A hollow lifting link raises cartons on a hand-guided manipulator. We need its side plate, two per link, 240 a year. Coordinates are along and above the line from the main pivot (0, 0) to the outer pivot.

- Main pivot: a bearing tube of 80 mm outside diameter passes through both sides and is welded in.
- Outer pin: 30 mm at (1300, 0), carrying 1.95 kN down, the link's weight included.
- Lift cylinder's pin: 30 mm at (732, −175), pushed with 13 kN at full load and 16 kN at most.
- Both pins also run through 8 mm rings welded outside the plate.
- Top and bottom skins close the box.
- A levelling rod comes down to 90 mm above the line. The cylinder's body comes up to 66 mm below it, between 224 and 600 mm along.
- The link swings from −40° to +33°.

One plate can join all three pivots, so the cylinder's lug grows out of the side instead of being welded on. It is laser-cut from 5 mm S355.

Both ends have a 48 mm radius, which leaves almost 8 mm of steel round the 80.4 mm hole for the bearing tube. The lower edge runs at −48, 18 mm clear of the cylinder. The upper edge is a shallow arch to +72, 18 mm under the levelling rod, and makes the link 120 mm deep near the lug.

The worst plain section lies just before the lug, 572 mm out, at the lowest position. The pivot's 2 kN gives 1.1 kNm there. Two sides of 11,600 mm³ take it at 48 MPa, plus about 19 MPa from the pull along the link, even without the skins.

The lug has a 44 mm radius, 29 mm of steel round its pin, and blends in with hollow curves of about 100 mm. The pins' holes are reamed in line after welding.

CAD program (build123d, mm):

```python
"""Link side."""

import math
from build123d import *

WELD_PLAY = 0.4
LINK = 1300
LINK_T = 5
LINK_R = 48
LUG = (732, -175)
LINK_CROWN = (700, 72 - 4000, 4000)
LINK_OUTLINE = [(0, 0, LINK_R), (572, -LINK_R - 100, -100), (*LUG, 44), (880, -172, -95), (LINK, 0, LINK_R), LINK_CROWN]
PIN_D = 30
BOSS_D = 80
Z = Vector(0, 0, 1)


def tangent(first, second, inset=0):
    """The straight from one round to the next, anticlockwise round the piece, and set in by inset."""
    a, b = Vector(*first[:2]), Vector(*second[:2])
    along = (b - a).normalized()
    lean = (second[2] - first[2]) / (b - a).length
    inward = along * lean + Z.cross(along) * math.sqrt(1 - lean ** 2)
    return a - inward * (first[2] - inset), b - inward * (second[2] - inset)


def run_of(rounds, inset=0):
    """Straights and arcs along a row of rounds."""
    straights = [tangent(a, b, inset) for a, b in zip(rounds, rounds[1:])]
    edges = [Edge.make_line(*straights[0])]
    for (a, b), (c, d) in zip(straights, straights[1:]):
        if (c - b).length > 1e-6:
            edges.append(Edge.make_tangent_arc(b, b - a, c))
        edges.append(Edge.make_line(c, d))
    return edges


def outline(rounds):
    return Face(Wire(run_of([*rounds, *rounds[:2]])[:-1]))


with BuildPart() as side:
    with BuildSketch():
        add(outline(LINK_OUTLINE))
        Circle((BOSS_D + WELD_PLAY) / 2, mode=Mode.SUBTRACT)
    extrude(amount=LINK_T)
    with Locations(LUG, (LINK, 0)):
        Hole(PIN_D / 2)

result = side.part
```
